- Rotating top of an outrunner motor: joins magnet ring, shaft and propeller hub, and should draw cooling air through the windings.
- Datum: the upper bearing's top face on the axis; Z up, in mm.
- Magnet ring: 68 outside, 62.8 bore, top at Z = 2.5, bonded on.
- Shaft: 10.03, pressed in, its head on top. A preload washer needs a 0.6 gap above the bearing's inner ring, which is 13.8 outside.
- Windings reach Z = 2 between radii 17 and 29.
- Propeller hub: seat at Z = 8, four M3 screws at (±5, ±11).
- 66 N of lift, 2 N m peak, up to 6,000 rpm. Balancing washers must be possible across the hub's long axis, which is X.
- Spray and dust. 800 a year.

Everything here turns about one axis, so it is turned from 6061-T6 bar, with the shaft's bore and the magnets' 62.74 mm spigot true to each other.

Torque is easy. Four screws at a radius of 12 mm share 2 N m, or about 41 N each. They need depth, so the middle is a 7 mm thick boss out to a radius of 15.5 mm. Beyond it the top thins to 4.5 mm and slopes down to the rim, 1.5 mm clear of the windings. A small nose, 13.6 mm across, presses the preload washer on the inner ring only.

Twelve radial channels, 6 mm wide, are milled into the underside and break out just above the magnets. The lands between them act as fan vanes and work in either direction of rotation.

Two M3 holes for balancing screws stand at Y = ±28, over lands rather than channels, with 7.5 mm seats for the washers. They go right through, and the windings lie 4.6 mm under the seats, so the screws are M3 x 4 and never longer.

The part in build123d (millimetres):

```python
"""Bell. The brief's datum, the upper bearing's top face, is at Z = 33 here."""

from math import cos, radians, sin
from build123d import *

LEAD = 0.5  # lead-in chamfer
BEARING = (10, 22, 6)
STATOR_Z = (18, 33)
RING_BORE = 62.8
RING_Z = (14, 35.5)
BELL_D, BELL_TOP, BELL_FLAT, BELL_EDGE = 69, 41, 40, 38.5
BELL_UNDER = 36.5
FAN_WAYS, FAN_WAY_W, FAN_WAY_R, FAN_WAY_TOP = 12, 6, (19, 39), 37.5  # under the bell's top; they draw about 1 L/s through the stator in hover
TRIM_SCREWS, TRIM_SEAT = [(0, -28), (0, 28)], (7.5, 39.6)
HUB_SCREWS = [(x, y) for x in (-5, 5) for y in (-11, 11)]
WAVE_GAP = 0.6
DOWN = (Align.CENTER, Align.CENTER, Align.MAX)


def level(z, down=False):
    """The horizontal plane at z, facing up or down; its X is the piece's either way, its Y only when it faces up."""
    return Plane((0, 0, z), (1, 0, 0), (0, 0, -1 if down else 1))


def holes(face, spots, d, depth, mode=Mode.SUBTRACT):
    """Round holes that go in from a plane."""
    with Locations(face), Locations(*spots):
        Cylinder(d / 2, depth, align=DOWN, mode=mode)


def turned(profile, on=Plane.XY, mode=Mode.ADD):
    """Revolves (radius, height) points about the plane's normal."""
    with BuildSketch(Plane(on.origin, on.x_dir, -on.y_dir)) as section:
        Polygon(*profile, align=None)
    revolve(section.sketch, Axis(on.origin, on.z_dir), mode=mode)


def turn(point, angle):
    a = radians(angle)
    return point[0] * cos(a) - point[1] * sin(a), point[0] * sin(a) + point[1] * cos(a)


def bell_profile():
    """The top from the bore outward and down the rim, then the underside back to the bore."""
    r, spigot, low = BEARING[0] / 2, RING_BORE / 2 - 0.03, RING_Z[1] - 1.5
    top = [(r + LEAD, BELL_TOP), (BELL_FLAT / 2, BELL_TOP), (BELL_D / 2 - 1, BELL_EDGE + 0.7), (BELL_D / 2, BELL_EDGE), (BELL_D / 2, RING_Z[1])]
    under = [(spigot, RING_Z[1]), (spigot, low), (spigot - 1.4, low), (spigot - 1.4, BELL_UNDER), (15.5, BELL_UNDER),
             (15.5, low), (6.8, low), (6.8, STATOR_Z[1] + WAVE_GAP), (r, STATOR_Z[1] + WAVE_GAP), (r, BELL_TOP - LEAD)]
    return top, under


def fan_ways():
    """Centre lines, from outside inward, of the channels under the bell's top; the lands between them are its fan's vanes."""
    return [[turn((r, 0), (k + 0.5) * 360 / FAN_WAYS) for r in reversed(FAN_WAY_R)] for k in range(FAN_WAYS)]


with BuildPart() as bell:
    turned(sum(bell_profile(), []))
    with BuildSketch(level(FAN_WAY_TOP)):
        for outer, inner in fan_ways():
            SlotCenterPoint((Vector(outer) + Vector(inner)) / 2, inner, FAN_WAY_W)
    extrude(amount=STATOR_Z[1] - FAN_WAY_TOP, mode=Mode.SUBTRACT)
    holes(level(BELL_TOP), [*HUB_SCREWS, *TRIM_SCREWS], 3, 8)
    holes(level(BELL_TOP), TRIM_SCREWS, TRIM_SEAT[0], BELL_TOP - TRIM_SEAT[1])

result = bell.part
```
